When the sample lid of our bench photometer opens, the detector must go dark by itself. Please design the shutter that the lid works directly. Heights are from the beam axis, on one upright line.

- Light port in the chamber wall: 14 mm across, at 0. All of it is open with the lid shut, and covered before the lid has risen 20 degrees.
- Guide pin on that wall: at +30 mm, neck 5 mm across and 2.3 mm long between a shoulder and a washer.
- Lid: its underside is at +72 mm when shut. It hinges 80 mm behind the beam and tilts as it rises.
- Spring cup: rim at -26 mm, floor at -53.5 mm, bore 4.9 mm at the floor.
- Spring: 4.2 mm outside, 3.7 mm inside, 33 mm free length, 0.028 N/mm.

Water or ethanol may splash it. We need 3,000 a year.

The lid pushes the shutter down and a weak spring lifts it, so it has to be light. I cut a flat vane from 2 mm aluminium by laser and anodise it black against stray light. It weighs about 10 g, or 0.10 N. Lifted, the spring is 25 mm long and gives (33 - 25) x 0.028 = 0.22 N. The same vane in steel would weigh 0.29 N and stop more than 2 mm short of its full lift.

A 14 mm hole lies on the beam when the lid is shut. The vane rises 16 mm, 2 mm more than the port, and the 26 mm wide blade below the hole then covers it. A slot of 22 x 5.3 mm runs on the 5 mm neck; its lower end stops the lift.

The 4.2 mm stem runs in the cup, and its 2.8 mm tail sits inside the spring. The top is rounded to 5 mm radius, so the tilting lid slides over it without catching a corner.

CAD program (CadQuery, mm):

```python
"""Shutter, drawn flat: Y is height, and the beam axis lies at Y = 65."""

import cadquery as cq

THICK = 2
LID_Z = 139.5
SKIN = 2.5
BEAM_Z = 65
SEAL_BORE = 14
VANE_Z = 20.5
VANE_LIFT = 16
VANE_STUD = 30
CUP_Z = 39

stud = BEAM_Z + VANE_STUD
tip = 5
side = [
    (1.4, VANE_Z - 4),
    (1.4, VANE_Z),
    (2.1, VANE_Z),
    (2.1, CUP_Z + 1.5),
    (13, CUP_Z + 1.5),
    (13, stud + 5),
    (tip, LID_Z - 4 * tip),
    (tip, LID_Z - SKIN - tip),
]

part = (
    cq.Workplane("XY")
    .polyline(side + [(-u, v) for u, v in side[::-1]])
    .close()
    .extrude(THICK)
)
part = part.edges("|Z").edges("<X or >X").edges("<Y").fillet(2)
part = part.edges("|Z").edges("<X or >X").edges(">Y").fillet(5)

part = part.union(
    cq.Workplane("XY").center(0, LID_Z - SKIN - tip).circle(tip).extrude(THICK)
)
part = part.cut(
    cq.Workplane("XY").center(0, BEAM_Z).circle(SEAL_BORE / 2).extrude(THICK)
)
part = part.cut(
    cq.Workplane("XY")
    .center(0, stud - (VANE_LIFT - 1) / 2)
    .slot2D(VANE_LIFT + 1 + 5, 5.3, 90)
    .extrude(THICK)
)

result = part
```
